This is the rotating body of a driven wheel with its motor inside. All distances run inward from the wheel's outer face.

- A sealed bearing, 28 mm outside and 8 wide, sits at 6.5 to 14.5. Its outer ring turns with the hub.
- The motor's rotor ring, 48 mm outside, is bonded in at 18 to 48. The air gap to the fixed stator is only 0.5 mm.
- A cap with a 48 mm spigot and a 60 mm flange closes the inner end at 58. It carries the second bearing and comes off for assembly.
- A polyurethane tread, 70 mm outside, covers 4 to 34 and must not creep sideways.

The fixed axle is 12 mm and ends at 5.5. The wheel carries 100 N, with peaks of 400, at up to 682 rpm and 1.3 N m. We need 6,000 a year.

The 0.5 mm air gap sets the process. The bearing seat and the rotor's bore must share one axis, so the hub is turned from 6061 bar and both are cut in one chucking. The same bore then centres the cap's spigot.

The outside is 60 mm, which leaves a 6 mm wall round the rotor. That wall has room for four M3 threads on a 54 mm circle, for the cap. A step down to 44 mm stops the rotor at 18. The bearing rests on a lip with a 20 mm hole, which touches only the outer ring.

Two grooves, 3 mm wide and 1 deep, lie under the tread. The polyurethane fills them and can't creep along the hub. The outer face has a 4 mm dish.

The model, in FreeCAD:

```python
"""Wheel hub."""

import math
import FreeCAD as App
import Part
from FreeCAD import Vector

HUB_D, HUB_L, DISH, HUB_EYE_D = 60, 58, (50, 44, 4), 20  # dish: mouth, floor, depth
TYRE_KEYS, TYRE_KEY_W, TYRE_KEY_D = (10, 25), 3, 58  # grooves in the hub that the tread fills
BEARING = (12, 28, 8)
SEAT_D = BEARING[1] - 0.015
OUTER_BEARING = 6.5
ROTOR_D = 48
ROTOR_FROM = 18
ROTOR_STEP_D = 44
BOND = 0.04
CAP_PCD = 54
CAP_TAP = 9


def polar(r, angle):
    return r * math.cos(math.radians(angle)), r * math.sin(math.radians(angle))


def turned(points):
    """A solid about z from its half section (diameter, z)."""
    corners = [Vector(d / 2, 0, z) for d, z in points]
    face = Part.Face(Part.makePolygon(corners + corners[:1]))
    return face.revolve(Vector(0, 0, 0), Vector(0, 0, 1), 360)


def hub_section():
    seat, rotor = OUTER_BEARING + BEARING[2], ROTOR_D + BOND
    outside = [(DISH[0], 0), (HUB_D - 2, 0), (HUB_D, 1), (HUB_D, HUB_L - 0.4), (HUB_D - 0.8, HUB_L)]
    inside = [(rotor + 0.8, HUB_L), (rotor, HUB_L - 0.4), (rotor, ROTOR_FROM), (ROTOR_STEP_D, ROTOR_FROM), (ROTOR_STEP_D, seat)]
    inside += [(SEAT_D + 1, seat), (SEAT_D, seat - 0.5), (SEAT_D, OUTER_BEARING), (HUB_EYE_D, OUTER_BEARING)]  # 6001 seat
    return outside + inside + [(HUB_EYE_D, DISH[2]), (DISH[1], DISH[2])]


CAP_SCREWS = [polar(CAP_PCD / 2, 45 + 90 * k) for k in range(4)]


def tyre_keys():
    return [turned([(TYRE_KEY_D, z), (HUB_D, z), (HUB_D, z + TYRE_KEY_W), (TYRE_KEY_D, z + TYRE_KEY_W)]) for z in TYRE_KEYS]


hub = turned(hub_section())
for key in tyre_keys():
    hub = hub.cut(key)
for x, y in CAP_SCREWS:  # M3
    hub = hub.cut(Part.makeCylinder(1.5, CAP_TAP, Vector(x, y, HUB_L - CAP_TAP)))
    hub = hub.cut(Part.makeCylinder(1.25, CAP_TAP + 2, Vector(x, y, HUB_L - CAP_TAP - 2)))

result = hub
Part.show(result)
```
